- Sole of an ultrasonic probe holder that slides over painted steel in water, at up to 500 mm/s and in any direction.
- Datum: the probe's axis, on the steel.
- The holder's underside, 20 × 32 mm, stands 5 mm off the steel. It has M3 threads at (-4.5, 11) and (4.5, -11).
- The probe's water comes through a channel in that underside, 4.5 mm wide and 4 mm deep, from (5.3, 11.3) to the probe's axis. It is open below, and the shoe must close it.
- The probe's beam and its water need a clear 11 mm opening.
- The holder tips freely about a point 15 mm above the steel, and a spring presses it down with 3 to 15 N.
- It must ride over weld caps 2 mm high from any side, without scratching the paint.
- It wears, and is changed on site.
- 20 a year for new machines.

Welds come from any side, so the shoe is round and can be turned. Acetal slides well in water and spares the paint.

A 20° ramp rises 4 mm, twice the weld's height, and takes the outside to 47 mm. The flat sole inside it is 25 mm across. Friction acts 15 mm below the pivot and the sole reaches 12.5 mm out, so on flat steel the shoe tips only above a friction of 12.5 / 15 = 0.83, which wet acetal doesn't reach.

Two M3 button screws sit in counterbores 3.5 mm deep, on a 1.5 mm web. Their heads then lie 1.85 mm above the steel, and that is the wear allowance before metal touches the wall. The 11 mm bore lets the beam through. Round it the top is flat and closes the water channel, which ends 14.7 mm from the axis.

The model, in CadQuery:

```python
"""Wear shoe."""

import math
import cadquery as cq

CLEARANCE = {3: 3.4, 4: 4.5, 5: 5.5, 6: 6.6}
SHOE_T = 5
SHOE_WEB = 1.5
NOZZLE_D = 11
SHOE_D, SHOE_RAMP, RAMP_ANGLE = 47, 4, 20
SHOE_SCREWS = [(-4.5, 11), (4.5, -11)]


def make_wear_shoe():
    """Its ramp lifts it over a weld cap from any side. It can wear 1.8 mm before its screws touch the wall"""
    sole = round(SHOE_D - 2 * SHOE_RAMP / math.tan(math.radians(RAMP_ANGLE)))
    d = 3
    return (
        cq.Workplane("XZ")
        .polyline([
            (NOZZLE_D / 2, 0),
            (sole / 2, 0),
            (SHOE_D / 2, SHOE_RAMP),
            (SHOE_D / 2, SHOE_T),
            (NOZZLE_D / 2, SHOE_T),
        ])
        .close()
        .revolve(360, (0, 0, 0), (0, 1, 0))
        .copyWorkplane(cq.Workplane("XY"))
        .pushPoints(SHOE_SCREWS)
        .circle(d)
        .cutBlind(SHOE_T - SHOE_WEB)
        .copyWorkplane(cq.Workplane("XY"))
        .pushPoints(SHOE_SCREWS)
        .circle(CLEARANCE[d] / 2)
        .cutBlind(SHOE_T)
    )


result = make_wear_shoe()
```
